Four of these hold a drone's thin plastic cover down on its floor plate; that makes 240 a year.

Take the fixing screw's axis as z and the plate's upper face as zero. An M4 thumb screw comes up through the plate and stands 8 mm above it. The cover's wall is 1.6 mm ASA and flat here. Its inner face is 12.2 mm outward of the axis at z = 0 and leans inward by 3° going up. A rubber trim covers the plate's edge: it lies 1 mm thick on the plate, from 5 mm outward of the axis. Inward, another plate's edge passes 13 mm from the axis when the cover is lowered. At two of the four lugs a battery socket, 16 mm high, also stands on the floor plate, 9.5 mm inward of the axis.

The cover weighs about 0.35 kg, so at full thrust each lug sees only 3 to 4 N. It is opened often and by hand, outdoors. The outside of the cover must stay unbroken.

An unbroken outside rules out screws through the wall, so the lug is bonded inside and needs a good glue face. I make that face 20 mm wide and 23 mm high, 460 mm², and lean it by the wall's 3° less a 0.1 mm glue line. That slope and the stepped foot are easy to print in nylon powder, and 240 a year do not call for a mould.

The foot is 11 mm high and reaches 7 mm inward of the screw, which leaves 6 mm to the passing plate and 2.5 mm to the battery socket. It stands on the floor plate as far as 4.5 mm outward, then steps up by 1 mm over the trim. It just touches the trim's top, and the rubber gives where either is a little thick.

Frequent opening would wear a thread in nylon, so a through hole of 4.96 mm takes a pressed M4 insert, 5 x 8 mm, from below. That is a press of only 0.04 mm, while a hole printed in nylon powder strays by 0.2 to 0.3 mm, so a hole printed straight to size could leave the insert loose. I therefore have it printed at 4.6 mm, which comes out at 4.9 mm at most, and reamed to 4.96 mm. The program draws the hole as reamed, so the file for the printer needs the smaller one. The tab above thins from 4 to 2.5 mm, so that it gives a little with the wall.

The part in CadQuery (millimetres):

```python
"""Canopy lug. Bonded inside the skirt; the thumb screw's axis is z, the bottom plate z = 0."""

import math
import cadquery as cq


def cos(degrees):
    return math.cos(math.radians(degrees))


def tan(degrees):
    return math.tan(math.radians(degrees))


PRESS = 0.04  # by which the insert is larger than its hole
BOOM_Z = 426
BOND = 0.1
ROOT_H = 22.5
BOTTOM_ACROSS = 320
FLOOR_Z = BOOM_Z - ROOT_H  # upper face of the bottom plate
TRIM_LIP = 4
TRIM_T = 1
CANOPY_ACROSS = 330
CANOPY_RIM = 400
CANOPY_DRAFT = 3
CANOPY_WALL = 1.6
CANOPY_SCREWS = (151, 44)
CANOPY_LUG_W, CANOPY_LUG_H, CANOPY_LUG_TAB, CANOPY_LUG_REACH = 20, 11, 24, 7
INSERT_D = 5


wall = lambda z: CANOPY_ACROSS / 2 - (FLOOR_Z - CANOPY_RIM + z) * tan(CANOPY_DRAFT) - CANOPY_WALL / cos(CANOPY_DRAFT) - BOND - CANOPY_SCREWS[0]
step = BOTTOM_ACROSS / 2 - TRIM_LIP - 0.5 - CANOPY_SCREWS[0]  # over the edge trim
lug = (
    cq.Workplane("XZ")
    .polyline([
        (-CANOPY_LUG_REACH, 0),
        (step, 0),
        (step, TRIM_T),
        (wall(TRIM_T), TRIM_T),
        (wall(CANOPY_LUG_TAB), CANOPY_LUG_TAB),
        (wall(CANOPY_LUG_TAB) - 2.5, CANOPY_LUG_TAB),
        (wall(CANOPY_LUG_H) - 4, CANOPY_LUG_H),
        (-CANOPY_LUG_REACH, CANOPY_LUG_H),
    ])
    .close()
    .extrude(CANOPY_LUG_W / 2, both=True)
    .edges("|Y")
    .edges(cq.selectors.NearestToPointSelector((wall(CANOPY_LUG_H) - 4, 0, CANOPY_LUG_H)))
    .fillet(3)
    .edges("|Y")
    .edges(cq.selectors.NearestToPointSelector((-CANOPY_LUG_REACH, 0, CANOPY_LUG_H)))
    .fillet(2)
    .copyWorkplane(cq.Workplane("XY", origin=(0, 0, CANOPY_LUG_H)))
    .hole(INSERT_D - PRESS)  # as reamed; printed at 4.6
)

result = lug
```
